We need the tube of a single-acting lift cylinder for a pallet stacker. Oil pushes a piston up it; the side above the piston holds only air.

- Datum: z = 0 at the lower end.
- The base is 70 mm across, with a 59.6 mm spigot 10 mm high that enters the tube.
- The piston's seal is for a 60 mm bore. It works from z = 20 to 828, and the piston's top reaches z = 854.
- The head's gland sits on z = 935. Its 61.9 mm spigot, 26 mm long with an O-ring, must be in line with the bore; a 58 mm stop tube runs on down to z = 854.
- A yoke with a 70.4 mm hole surrounds the top 24 mm. It is welded to the tube and also holds the fixed ends of both lift chains, 48 mm from the tube's axis toward +x. With 1,500 kg on the forks, the two together pull it up with about 17 kN.
- An M8 × 1 breather enters at z = 899. The seal has to pass it undamaged when the piston is put in from above.
- Relief pressure is 150 bar, and the piston can then push on the gland with 42 kN.
- 300 cylinders a year.

A seal running over 800 mm needs a fine bore, and honing one ourselves makes no sense. I buy S355 cylinder tube, 70 × 60 mm, already honed to H8, and face it to 935 mm.

At 150 bar the hoop stress at the bore is 15 × (35² + 30²) / (35² - 30²) = 98 MPa.

The top 45 mm is opened to 62 mm. The seal goes in there without touching the breather's edge, and a 15° ramp then closes it gently into the bore. A second ramp leads in at the rim. The widening ends at z = 886, above the piston's highest point, so the seal never works in it. The 4 mm wall left there carries the 42 kN at 53 MPa, beside the breather's hole. The chains add nothing to that pull, for they press the piston down with twice the force with which they lift the yoke. But they pull 48 mm off the axis, and so bend the tube with 17 kN × 48 mm = 816 N m, which is 63 MPa in this wall. Together that makes 116 MPa at most, a third of the steel's yield strength of 355 MPa.

I bore the mouth after base and yoke are welded on, so it stays round and in line with the gland's seat.

CAD program (OpenSCAD, mm):

```openscad
// Barrel.

$fn = 96;

CLEAR = 25;
SILL_H = 50;
SILL_TOP = CLEAR + SILL_H;
BARREL_D = 70;
BARREL_BORE = 60;
BASE_H = 70;
BASE_SPIGOT = 10;
RAM_FLOOR = SILL_TOP + BASE_H;
BARREL_Z = RAM_FLOOR - BASE_SPIGOT;
BARREL_TOP = 1070;
// the piston's seal passes the vent in this wider mouth without touching it
MOUTH_D = 62;
MOUTH_L = 45;
SEAL_RAMP = 15;
VENT_Z = BARREL_TOP - 36;

length = BARREL_TOP - BARREL_Z;
bore = BARREL_BORE / 2;
mouth = MOUTH_D / 2;
ramp = (mouth - bore) / tan(SEAL_RAMP);
eps = 0.1;

module barrel() {
    difference() {
        rotate_extrude()
            polygon([
                [bore, 0],
                [BARREL_D / 2, 0],
                [BARREL_D / 2, length],
                [mouth + 1, length],
                [mouth, length - ramp],
                [mouth, length - MOUTH_L],
                [bore, length - MOUTH_L - ramp]
            ]);

        // M8 x 1 for the breather
        translate([0, 0, VENT_Z - BARREL_Z])
            rotate([-90, 0, 0])
                cylinder(d = 8, h = BARREL_D / 2 + eps);
    }
}

barrel();
```
